Each wheel of a slope mower runs on a 20 mm axle in two sealed 6204 bearings, 20 x 47 x 14, and this part holds them on the leg. Measure outward from the face of the leg's 6 mm steel plate. The plate has a 56.3 mm hole and four countersunk 6.6 mm holes on a 72 mm circle, sunk from its far side, where a chain runs. The bearings occupy 6 to 20 and 60 to 74; the tyre's middle is at 69. A wheel hub 36 mm across turns from 76 outward, and the steel rim leaves about 129 mm of bore round the part. Across a 30 degree slope the tyre brings 450 N down and 240 N sideways at 165 mm radius. Mud and water; 600 a year; weight matters.

The side force is what works on this part: 240 N x 165 mm = 40 N·m, which the two bearings take as a couple over 54 mm, about 730 N each. The outer one stands almost under the tyre, so it takes the 450 N as well, about 1.2 kN in all.

A plain turned barrel is enough, 58 across, with an 88 mm flange 10 thick. At the flange the bending is 40 + 450 x 0.059 = 66 N·m, only 6 MPa, so aluminium saves weight at no risk.

A 3 mm spigot centres it in the plate, and the flange is tapped M6 so that the screws can come from the chain's side with sunk heads. Both seats are 0.02 tight and end on shoulders 40 apart, with a 41 mm waist between them. It is turned from both ends, tapped in a jig, and anodised with the seats masked.

The part in OpenSCAD (millimetres):

```openscad
// Axle housing. z runs outward along the axle; the face of the steel plate, from which the places above are measured, lies at z = -52.

$fn = 192;

PORTAL_X = -52;
SPIGOT_H = 3;
AXLE_BEARING_X = [-46, 8];
AXLE_SPIGOT_D = 56;
AXLE_BOLT_R = 36;
FLANGE_T = 10;

SLIP = 0.03;  // taken off the spigot's 56; in the plate's 56.3 hole it has 0.33 of play
TIGHT = 0.02;

BEARING_6204 = [20, 47, 14];
AXLE_SEAT_D = BEARING_6204[1] - TIGHT;

function unit(v) = v / norm(v);

// The section of a turned piece from [diameter, z] points, anticlockwise. Square outside corners are broken by edge.
module half_section(points, edge = 0.5) {
    n = len(points);
    outline = [for (q = points) [q[0] / 2, q[1]]];
    polygon([
        for (i = [0 : n - 1])
            let (
                p = outline[i],
                come = unit(p - outline[(i + n - 1) % n]),
                go = unit(outline[(i + 1) % n] - p)
            )
            each (cross(come, go) > 0.999 ? [p - come * edge, p + go * edge] : [p])
    ]);
}

module axle_housing() {
    first = AXLE_BEARING_X[0];
    second = AXLE_BEARING_X[1];
    width = BEARING_6204[2];

    difference() {
        rotate_extrude()
            half_section([
                [AXLE_SEAT_D, PORTAL_X - SPIGOT_H],
                [AXLE_SPIGOT_D - SLIP, PORTAL_X - SPIGOT_H],
                [AXLE_SPIGOT_D - SLIP, PORTAL_X],
                [88, PORTAL_X],
                [88, PORTAL_X + FLANGE_T],
                [58, PORTAL_X + FLANGE_T],
                [58, second + width],
                [AXLE_SEAT_D, second + width],
                [AXLE_SEAT_D, second],
                [41, second],
                [41, first + width],
                [AXLE_SEAT_D, first + width]
            ]);

        for (a = [45 : 90 : 315])
            rotate([0, 0, a])
                translate([AXLE_BOLT_R, 0, PORTAL_X])
                    cylinder(d = 6, h = 30, center = true);  // M6
    }
}

axle_housing();
```
